Both ends of a toy's AA cell box need a conductor through the wall, the same piece at each end. The wall is 1.8 mm thick plastic with a 1.97 mm hole on the cell's axis. The builder pushes the piece in from inside, and it must stay.

Inside, at the plus end, it lies against the wall and touches the cell's raised pole. Two ribs there stand 1.2 mm proud, to hold off the flat base of a reversed cell, and the piece must stay below them. At the minus end it also traps a 0.3 mm spring strip with a 1.8 mm slot. A rib there stops the head 0.3 mm off the wall; the strip then slides down behind the head, and the sides of its slot must grip the shank to carry the current.

Outside, a bare wire end lies along it under a rubber sleeve, 3 mm long with a 1.8 mm bore. Current is 0.66 A, with 2.1 A for moments. Quantity: 40,000 a year.

A headed pin with a short neck under its head does all of this. The shank is 2.0 mm, so it presses into the 1.97 mm hole with 0.03 mm of interference, and it stretches the 1.8 mm sleeve enough to clamp the wire.

The head is 4 mm across, wide enough to hold the strip on both sides of its slot. The slot, at 1.8 mm, is 0.2 mm too narrow for the 2.0 mm shank, so the strip would not go onto a plain pin. The neck is 1.85 mm across, which leaves 0.05 mm of interference for the slot's sides to grip. It is 0.4 mm long, so the 0.3 mm strip lies wholly on it, and the full shank still grips 1.4 mm of the wall at the plus end and 1.7 mm at the minus end. The head is 0.8 mm high, which leaves 0.4 mm between it and a reversed cell resting on the ribs. Its rim is bevelled.

Under the head the pin is 8.6 mm long. With 1.8 mm in the wall, 6.8 mm stands outside at the plus end and 6.5 mm at the minus end, room for the 3 mm sleeve and for fingers to work it on. The tip is tapered to find the hole.

Cold heading forms it from brass wire in two blows, and rolling then presses in the neck. Both make almost no waste, which suits 40,000 a year. Nickel plating keeps the contact faces clean.

CAD program (CadQuery, mm):

```python
"""Terminal. Headed brass pin; the underside of its head is z = 0."""

import cadquery as cq

LEAD_IN = 0.3
TERMINAL_D = 2
TERMINAL_L = 8.6
TERMINAL_HEAD_D = 4
TERMINAL_HEAD_H = 0.8
TERMINAL_EDGE = 0.25
TERMINAL_NECK_D, TERMINAL_NECK_L = 1.85, 0.4  # under the head: the strip's 1.8 mm slot grips it

r, neck, head = TERMINAL_D / 2, TERMINAL_NECK_D / 2, TERMINAL_HEAD_D / 2

result = (
    cq.Workplane("XZ")
    .polyline(
        [
            (0, -TERMINAL_L),
            (r - LEAD_IN, -TERMINAL_L),
            (r, 2 * LEAD_IN - TERMINAL_L),
            (r, -TERMINAL_NECK_L),
            (neck, -TERMINAL_NECK_L),
            (neck, 0),
            (head, 0),
            (head, TERMINAL_HEAD_H - TERMINAL_EDGE),
            (head - TERMINAL_EDGE, TERMINAL_HEAD_H),
            (0, TERMINAL_HEAD_H),
        ]
    )
    .close()
    .revolve(360, (0, 0, 0), (0, 1, 0))
)
```
